- Lines a hollow steel stub so that a robot's cables and air tubes never rub on steel.
- Stub: bore Ø42, 19.5 mm long from inner tip to outer flange face, with 1 mm chamfers at both ends.
- A bundle of fourteen lines, Ø15.5, passes along the axis. It twists ±90° and can touch the wall and both ends.
- Leave the passage as open as possible.
- It must stay put without glue from 5 to 40 °C, and must not slip through toward the inner end.
- Light load: the bundle's own weight.
- 1,000 a year.

Acetal is smooth against cable jackets and turns cleanly from rod, and at this number no mould is needed.

- The outside is 42.2 mm, a 0.2 mm press fit. Acetal shrinks more than steel: from 20 to 5 °C the fit loses 42 × 0.0001 × 15 = 0.06 mm, so a new bush still grips.
- That grip doesn't last. At 40 °C the squeeze is 0.2 + 42 × 0.0001 × 20 = 0.28 mm, and in time creep takes about half of it. Cooling to 5 °C then takes 42 × 0.0001 × 35 = 0.15 mm, more than the 0.14 mm that is left, and by its grip alone the bush could work its way outward. So a raised ring runs round the outside, Ø42.6, 0.5 mm from the inner tip. The bore squeezes it by 0.6 mm, or 1.4%, on its way through. It then springs out into the stub's chamfer, which is Ø43 there, and holds the bush without glue. Even with the grip gone, it stands about 0.2 mm proud of the bore all round.
- The bore is 39 mm. That leaves a 1.6 mm wall and a passage more than twice the bundle's width.
- The sleeve runs the full 19.5 mm, so no steel is exposed inside.
- A 45 mm collar, 1.5 mm thick, rests on the stub's flange, 0.5 mm beyond the bore's chamfer all round. It sets the depth when the bush is pressed in and keeps it from sliding through.
- The bore is chamfered 0.8 mm at the inner end and 1.5 mm at the collar, where the lines leave and bend.

The model, in FreeCAD:

```python
"""Shoulder bush. Z rises outward from the underside of the stub's flange: the stub's inner tip is at -16.5, its outer flange face at 3."""

import FreeCAD as App
import Part
from FreeCAD import Vector

LEAD_IN = 0.5
PRESS = 0.2
CATCH = 0.6  # the ring's diameter over that of the stub's bore
SHOULDER_BEARING = (50, 65, 7)
LINK_HALF = 39.5
CHEEK_Z = 49
STUB_BORE, STUB_REACH = 42, CHEEK_Z - LINK_HALF
STUB_FLANGE_T, BUSH_WALL = 3, 1.5


def turned(profile):
    """A body of revolution about Z from its corners (radius, z)."""
    points = [Vector(r, 0, z) for r, z in profile]
    face = Part.Face(Part.makePolygon(points + points[:1]))
    return face.revolve(Vector(0, 0, 0), Vector(0, 0, 1), 360)


def land(d, z0, z1, first=0, last=0):
    """One diameter from z0 to z1, with a chamfer at its first and last end; in a bore the chamfers are negative."""
    return [(d - 2 * first, z0)] * bool(first) + [(d, z0 + abs(first)), (d, z1 - abs(last))] + [(d - 2 * last, z1)] * bool(last)


def bush_piece(bore, reach, bearing):
    """Lines a stub's bore from end to end, so that the leads touch no steel. Its collar lies on the stub's flange, and a ring springs out into the chamfer at the stub's tip."""
    tip, top = -reach - bearing[2], STUB_FLANGE_T + BUSH_WALL
    outside = (
        land(bore + CATCH, tip, tip + 0.6, 0.4) + land(bore + PRESS, tip + 0.8, STUB_FLANGE_T)
        + land(bore + 2 * BUSH_WALL, STUB_FLANGE_T, top, 0, LEAD_IN)
    )
    inside = land(bore - 2 * BUSH_WALL, tip, top, -0.8, -BUSH_WALL)
    return turned([(d / 2, z) for d, z in outside + inside[::-1]])


result = bush_piece(STUB_BORE, STUB_REACH, SHOULDER_BEARING)
Part.show(result)
```
